Eight contact springs of an RJ45 jack need a carrier that holds them at 1.02 mm pitch and goes into the jack body from behind. Datum: port centre at the jack's front face, z rearward.

The cavity is 12.0 x 12.1 mm, centred on y 3, from z 11.2 to the board at z 17. Each side wall has a window at y 0.5, 3 mm high, from z 13.9 to 16.1.

The springs are 0.48 mm wide and 0.5 mm thick, and are pushed in from the front. Tails stand alternately at y 6.1 and 3.56. Each has a 1.3 mm wide shoulder that must stop at z 14.2, and barbs 0.68 mm over at z 14.8 to 15.6. The free tips rest at z 12.2 with their underside at y 0.59; they are bent to stand 0.7 mm lower, so they press on the carrier there. A plug lifts them up to 1.5 mm, and they slide 0.5 mm rearward. They must never touch each other. Yearly need: 600,000.

The part is a wall that grips the tails and a comb that parts the tips, moulded in one piece. Unfilled PA6 V0 suits the comb, whose teeth are only 0.46 mm thick.

The wall is 1.7 mm thick, from z 14.2, so the springs' shoulders stop on it. Its holes are 0.59 x 0.47 mm: the barbs bite 0.045 mm a side, and the strip is pinched by 0.03 mm. A 0.2 mm funnel leads each tail in.

The comb's slots are 0.56 mm wide, which leaves a tip 0.04 mm a side. They are 2.3 mm high for a lift of 1.5 mm, and 1.8 mm deep for the slide. Their mouths flare to 0.78 mm and slope up to the floor. The mouths start 0.5 mm below the floor, but the free tips stand 0.7 mm below it, so pushed straight in, each would strike the comb's face with its lowest 0.2 mm. A lower mouth is no sure cure: it must reach the floor before z 12.1, where the tips' lower edges rest, so it would rise at about 45 degrees or more. The arms come down at about 26 degrees, within 19 degrees of square to such a ramp, and jam on it at a friction of 0.34, which dry PA6 can reach. So the tool that pushes the springs in lifts the tips 0.9 mm with a bar under the arms, just ahead of the comb: they enter 0.2 mm above the floor, and the bar lowers them once the shoulders stop. The springs go in before the carrier enters the jack body, while the bar has free room to drop and draw back.

A ramped barb on each flank, 0.5 mm proud, snaps into the body's window. Two cheeks run on to 0.2 mm from the board, so the carrier cannot back out far. A vault under the comb keeps the section even.

CAD program (FreeCAD, mm):

```python
"""Contact insert. Holds eight springs at pitch, and snaps into the housing from the rear.

Here z 0 is the insert's own front face, 11.2 mm behind the jack's; x and y start at the port's centre.
Only KNEE_Z, TIP_Z and ROOT_Z, like PLUG_STOP and JACK_DEPTH, count from the jack's face.
"""

from math import cos, radians, tan
import FreeCAD as App
import Part
from FreeCAD import Vector

DRAFT = 0.5
SLOPE = tan(radians(DRAFT))
PLAY = 0.2
ROOT_R = 0.5  # corners of the outline and of the vault
MOUTH_W = 11.9
MOUTH_Y = -3
LATCH_W = 6.3
PLUG_STOP = 8.8
NOSE_ROOM = 2.4
WAYS, WAY_PITCH = 8, 1.02
ARCH_W = 8.6
JACK_DEPTH = 17
STRIP = 0.5
SPRING_W = 0.48
TAIL_Y = 6.1
ROW_GAP = 2.54
KNEE_Y = 4.9
KNEE_Z = 2.1
ARM_ANGLE = 22
TIP_Z = 12.2
ROOT_Z = 14.2
FUNNEL = 0.2
TANG, GRIP, PINCH = 0.1, 0.09, 0.03
INSERT_H = 12
CHEEK = 1.5
VAULT_H = 1.8
COMB_W, COMB_H, COMB_DEPTH, RAMP, TOOTH_TIP = 0.56, 2.3, 1.8, 0.5, 0.24
BARB_Y, BARB_Z, BARB_L, BARB_W, BARB_H = 0.5, 4.7, 1.8, 2.6, 0.5
INSERT_Y, INSERT_Z = MOUTH_Y + INSERT_H / 2, PLUG_STOP + NOSE_ROOM
INSERT_DEPTH = JACK_DEPTH - INSERT_Z
TIP_Y = KNEE_Y - (TIP_Z - KNEE_Z) * tan(radians(ARM_ANGLE))
COMB_Y = TIP_Y - STRIP / 2 * cos(radians(ARM_ANGLE))


def row(count, pitch):
    """Evenly spaced places about 0, from the right: way 1 lies at +x."""
    return [((count - 1) / 2 - k) * pitch for k in range(count)]


WAY_XS = row(WAYS, WAY_PITCH)
TAILS = [(x, TAIL_Y - k % 2 * ROW_GAP) for k, x in enumerate(WAY_XS)]


def mirrored(half):
    """An outline, anticlockwise, from its right half."""
    return half + [(-x, y) for x, y in reversed(half)]


def rounded(width, height, y, z, inset=0):
    """A rectangle with moulded corners, drawn in by inset on every side."""
    a, b = width / 2 - ROOT_R, height / 2 - ROOT_R
    corners = [(a, b, 0), (-a, b, 90), (-a, -b, 180), (a, -b, 270)]
    arcs = [
        Part.makeCircle(ROOT_R - inset, Vector(cx, y + cy, z), Vector(0, 0, 1), start, start + 90)
        for cx, cy, start in corners
    ]
    edges = []
    for arc, following in zip(arcs, arcs[1:] + arcs[:1]):
        side = Part.makeLine(arc.Vertexes[-1].Point, following.Vertexes[0].Point)
        edges += [arc, side]
    return Part.Wire(edges)


def comb_slot():
    """Its flared mouth slopes up to its floor; a spring's tip slides 0.5 rearward as it lifts.

    The mouth starts 0.2 above the free tips' lower edges, so the tool lifts them 0.9 on their way in.
    """
    end = COMB_Y + COMB_H + RAMP
    sections = []
    for width, start, z in [
        (WAY_PITCH - TOOTH_TIP, COMB_Y - RAMP, 0),
        (COMB_W, COMB_Y, RAMP),
        (COMB_W, COMB_Y, COMB_DEPTH),
    ]:
        points = [Vector(x, y, z) for x, y in mirrored([(width / 2, start), (width / 2, end)])]
        sections.append(Part.makePolygon(points + points[:1]))
    return Part.makeLoft(sections, True, True)


slot, grow = comb_slot(), 2 * BARB_Z * SLOPE
flank = (MOUTH_W + grow) / 2

outline = (MOUTH_W + grow, INSERT_H + grow, INSERT_Y)
top_z = INSERT_DEPTH - PLAY
body = Part.makeLoft(
    [
        rounded(*outline, 0, BARB_Z * SLOPE),
        rounded(*outline, BARB_Z),
        rounded(*outline, top_z, (top_z - BARB_Z) * SLOPE),
    ],
    True,
    True,
)

# two cheeks end just short of the board
body = body.cut(
    Part.makeBox(
        2 * (flank - CHEEK),
        2 * INSERT_H,
        INSERT_DEPTH,
        Vector(CHEEK - flank, INSERT_Y - INSERT_H, BARB_Z),
    )
)

# barbs
points = [
    Vector(x, BARB_Y - BARB_W / 2, z)
    for x, z in mirrored([(flank - BARB_L * SLOPE, BARB_Z - BARB_L), (flank + BARB_H, BARB_Z)])
]
barbs = Part.Face(Part.makePolygon(points + points[:1])).extrude(Vector(0, BARB_W, 0))
body = body.fuse(barbs).removeSplitter()

# vault that keeps the wall even
vault = (LATCH_W, 2 * VAULT_H, MOUTH_Y)
body = body.cut(
    Part.makeLoft(
        [rounded(*vault, 0), rounded(*vault, INSERT_DEPTH, INSERT_DEPTH * SLOPE)],
        True,
        True,
    )
)

# room for the springs' legs
wall_z = ROOT_Z - INSERT_Z
body = body.cut(
    Part.makeBox(
        ARCH_W + PLAY,
        INSERT_H,
        wall_z,
        Vector(-(ARCH_W + PLAY) / 2, COMB_Y + COMB_H, 0),
    )
)
for x in WAY_XS:
    body = body.cut(slot.translated(Vector(x, 0, 0)))

# holes that grip the tails, each with a funnel
hole_w, hole_h = SPRING_W + 2 * TANG - GRIP, STRIP - PINCH
for x, y in TAILS:
    body = body.cut(
        Part.makeBox(hole_w, hole_h, BARB_Z, Vector(x - hole_w / 2, y - hole_h / 2, 0))
    )
rims = []
for edge in body.Edges:
    centre = edge.CenterOfMass
    if (
        abs(centre.x) < ARCH_W / 2
        and TAIL_Y - ROW_GAP - STRIP < centre.y < TAIL_Y + STRIP
        and abs(centre.z - wall_z) < 0.1
    ):
        rims.append(edge)

result = body.makeChamfer(FUNNEL, rims)
Part.show(result)
```
